A 2 m air manifold with hand valves runs in front of a lifting beam, on two supports 1,090 mm apart.

Measured from the vertical mounting face and the beam's lower edge:
- The mounting face has two M6 threads, 26 and 72 mm up, on one vertical line. It is 40 mm wide and starts 14 mm up.
- The manifold is a 30 mm square tube. Its axis is 125 mm in front of the face and its underside 5 mm up.
- An M6 U-bolt with legs 37 mm apart holds the tube down from above.
- A 300 N hand on the manifold's end, with the share of its 8 kg, loads one support with 465 N downward.

Volume: 200 a year.

Both faces are flat and at right angles, so one bent strip does the job: 30 mm wide, as the tube, and 8 mm thick.

The hand load decides material and thickness. 465 N at 121 mm gives 56 N·m at the bend. At the lower screw hole about 50 N·m remains, on 23.4 x 8 mm, or 250 mm³. That is 200 MPa: too near the yield of S235, but 0.56 of that of S355.

The foot lies under the tube, with its underside 3 mm below the beam's edge. It reaches 158 mm out, 14.5 mm past the centre of the outer U-bolt hole. The inside bend radius is 15 mm, and the flat begins just where the lower screw's 12 mm washer needs it. That hole lies so close to the bend that bending would distort it, so all four holes are drilled afterwards in a jig.

CAD program (CadQuery, mm):

```python
"""Manifold bracket. The mounting face is at y = 0 and the foot's underside at z = 0, 3 mm below the beam's lower edge."""

import cadquery as cq

BOTH = (-1, 1)

BEAM = (100, 100, 5, 8)
BEAM_Z = 340
BEAM_BOTTOM = BEAM_Z - BEAM[1] / 2
BEAM_FACE = -BEAM[0] / 2
PAD_BLOCK = (40, 72, 10)  # welded to the beam; takes the bracket's screws, so that none pierces the hollow beam, which holds vacuum
MANIFOLD_Y = -185
BRACKET_W = 30
BRACKET_T = 8
BRACKET_R = 15
BRACKET_H = 87
BRACKET_L = 158
BRACKET_HOLE_ZS = (26, 72)
U_BOLT_SPAN = 37
BRACKET_Y, BRACKET_Z = BEAM_FACE - PAD_BLOCK[2], BEAM_BOTTOM - 3

SCREW_HOLES = [(0, BEAM_BOTTOM + z - BRACKET_Z) for z in BRACKET_HOLE_ZS]
U_BOLT_HOLES = [(0, MANIFOLD_Y - BRACKET_Y + s * U_BOLT_SPAN / 2) for s in BOTH]
BEND = BRACKET_R + BRACKET_T

result = (
    cq.Workplane("YZ")
    .moveTo(-BRACKET_L, 0)
    .lineTo(-BEND, 0)
    .tangentArcPoint((0, BEND), relative=False)
    .lineTo(0, BRACKET_H)
    .lineTo(-BRACKET_T, BRACKET_H)
    .lineTo(-BRACKET_T, BEND)
    .tangentArcPoint((-BEND, BRACKET_T), relative=False)
    .lineTo(-BRACKET_L, BRACKET_T)
    .close()
    .extrude(BRACKET_W / 2, both=True)
    .copyWorkplane(cq.Workplane("XZ"))
    .pushPoints(SCREW_HOLES)
    .circle(6.6 / 2)
    .cutThruAll()
    .copyWorkplane(cq.Workplane("XY"))
    .pushPoints(U_BOLT_HOLES)
    .circle(7 / 2)
    .cutBlind(12)
)
```
